On an aeroplane's left wing, a strip of iron-on film lies over the top covering along the trailing edge. Its outer end, 295 mm from the aircraft's centre line, is 38 mm wide from front to back, and could start to peel at its front corner. Something must hold that end down. The aileron begins at 299 mm and must stay free. The surface is flat for about 50 mm ahead of the trailing edge and slopes down at 23°. Three a year.

Film holds film best here, so the tab is a piece of the same kind of iron-on polyester, 0.025 mm thick, with its own adhesive. It adds almost no step or weight.

It runs from 285 to 298 mm out. That puts 10 mm on the strip and 3 mm on the covering beyond its end, and stops 1 mm short of the aileron. From front to back it starts about 11 mm ahead of the strip and runs to the trailing edge, so the strip's front corner is covered too. It stays on the flat part of the surface, so a piece of about 13 x 54 mm can be laser-cut flat and ironed down without stretching. It is not quite a rectangle: the flat begins further aft toward the tip, so the outer side is 1.6 mm shorter than the inner one.

The model, in FreeCAD:

```python
"""Left edge tab.

The origin is the leading edge at the wing's root: 268 mm aft of the aircraft's nose, 165 mm left of its centre line and 110 mm above the floor.
x runs aft, y to the right, z up. The constants count from the aircraft's nose, centre line and floor.
"""

import math
import FreeCAD as App
import Part
from FreeCAD import Vector

FILM = 0.025  # iron-on polyester of the light grade, 35 g/m2, drawn taut and without wrinkles
TOP_SLOPES = (90, 72, 55, 40, 28, 19, 12, 7, 3, -1, -5, -9, -13, -17, -23)
LAST = len(TOP_SLOPES) - 1
TAIL_EDGE = 2  # thickness of the trailing edges
WING_TAIL = (662, 79)
# y, nose, runs of the top
ROOT = (165, (268, 110), (3, 6, 9, 11, 14, 16, 19, 22, 23, 26, 24, 52, 44))
TIP = (500, (495, 84), (2.5, 4.5, 4.5, 4.5, 5, 7, 10, 12, 13, 14, 18, 21, 17))
EDGE_TABS = {"Left": (612, 285, 298), "Right": (630, 258, 285)}  # across the strip, to the trailing edge: front x; y from, to
STAB_Z = 328


def way(degrees):
    return Vector(math.cos(math.radians(degrees)), 0, math.sin(math.radians(degrees)))


def corners(section):
    """The corners of the top of a section, nose to tail."""
    y, nose, top = section
    points = [Vector(nose[0], y, nose[1])]
    for slope, run in zip(TOP_SLOPES, top):
        points.append(points[-1] + way(slope) * run)
    tail = Vector(WING_TAIL[0], y, WING_TAIL[1] + TAIL_EDGE / 2)
    rest = tail - points[-1]
    a, b = way(TOP_SLOPES[LAST - 1]), way(TOP_SLOPES[LAST])
    points.append(points[-1] + a * (rest.cross(b).y / a.cross(b).y))
    points.append(tail)
    return points


a, b = corners(ROOT), corners(TIP)
along = [(q - p).normalize() for p, q in zip(a, b)]


def normal(k):
    """Outward normal of a flat run."""
    return (a[k + 1] - a[k]).cross(along[k]).normalize()


# The largest radius that the flat runs beside the last corner have room for
before, outward = normal(LAST - 1), normal(LAST)
room = min((row[j] - row[LAST]).cross(along[LAST]).Length for row in (a, b) for j in (LAST - 1, LAST + 1))
angle = before.getAngle(outward)
radius = math.floor((0.9 * room - 0.6) / math.tan(angle / 2)) / 2

# The last flat run, from the end of that radius to the trailing edge, two films above the wing
middle = (before + outward).normalize()
front = a[LAST] + outward * (2 * FILM) + (outward - middle * (1 / math.cos(angle / 2))) * radius
tail = a[LAST + 1] + outward * (2 * FILM)


def at(p, k, y):
    """The point at y on the line through p along corner k."""
    return p + along[k] * ((y - p.y) / along[k].y)


points = [
    at(front, LAST, ROOT[0]),
    at(front, LAST, TIP[0]),
    at(tail, LAST + 1, TIP[0]),
    at(tail, LAST + 1, ROOT[0]),
]
flat = Part.Face(Part.makePolygon(points + points[:1]))

side = "Left"

x, y0, y1 = EDGE_TABS[side]

keep = Part.makeBox(WING_TAIL[0] + 1 - x, y1 - y0, STAB_Z, Vector(x, y0, 0))
surface = flat.common(keep).Faces[0]
film = surface.extrude(outward * -FILM)

origin = Vector(ROOT[1][0], ROOT[0], ROOT[1][1])
result = film.mirror(origin, Vector(0, 1, 0)).translated(origin * -1)
Part.show(result)
```
